- Sets how far a welding collet stands out of its holder, so that one collet serves studs 16, 20 and 25 mm long. A second ring, 5 mm thick, makes the step from 20 to 25; this one makes the step from 16 to 20.
- The collet has a flange of 18.6 mm diameter. Above it the body is 14.96 mm, below it 10.6 mm. The ring goes either above or below the flange.
- A nut with a 19 mm bore surrounds it all. At its foot is a ledge, open to 15 mm, and it clamps the stack against the holder's end face.
- When the ring lies above, the weld current may pass through it.
- Changed by hand, often. 120 a year.

Moving the ring from below the flange to above it must shift the collet by the difference between 20 and 16 mm studs, so it is 4 mm thick.

The other sizes let it work in both places. Its 15.1 mm bore slips over the collet's body. Its 18.6 mm outside matches the flange and leaves 0.2 mm all round in the nut, which centres it when it lies below, round the much thinner fingers. There it rests on the nut's ledge or on the thicker ring.

Brass conducts the weld current, doesn't rust in the hand and turns quickly. The ring is turned, drilled and parted off, then faced to length, because its two faces set the stud's height and must be parallel. It has no marks or steps, so either face may go up.

CAD program (build123d, mm):

```python
"""Thin length ring."""

from build123d import *

COLLET_D = 15
COLLET_FLANGE = (18.6, 43, 47)
THIN_RING = 4


def half_section(outside, inside=()):
    """For a turned piece: outside and inside are (diameter, z) from the bottom up."""
    inside = inside or [(0, outside[0][1]), (0, outside[-1][1])]
    with BuildSketch(Plane.XZ) as half:
        Polygon(*[(d / 2, z) for d, z in [*outside, *inside[::-1]]], align=None)
    return half.sketch


def turned(outside, inside=()):
    with BuildPart() as piece:
        revolve(half_section(outside, inside), Axis.Z)
    return piece.part


def ring(outer, inner, high):
    return turned([(outer, 0), (outer, high)], [(inner, 0), (inner, high)])


LENGTH_RING = COLLET_FLANGE[0], COLLET_D + 0.1

result = ring(*LENGTH_RING, THIN_RING)
```
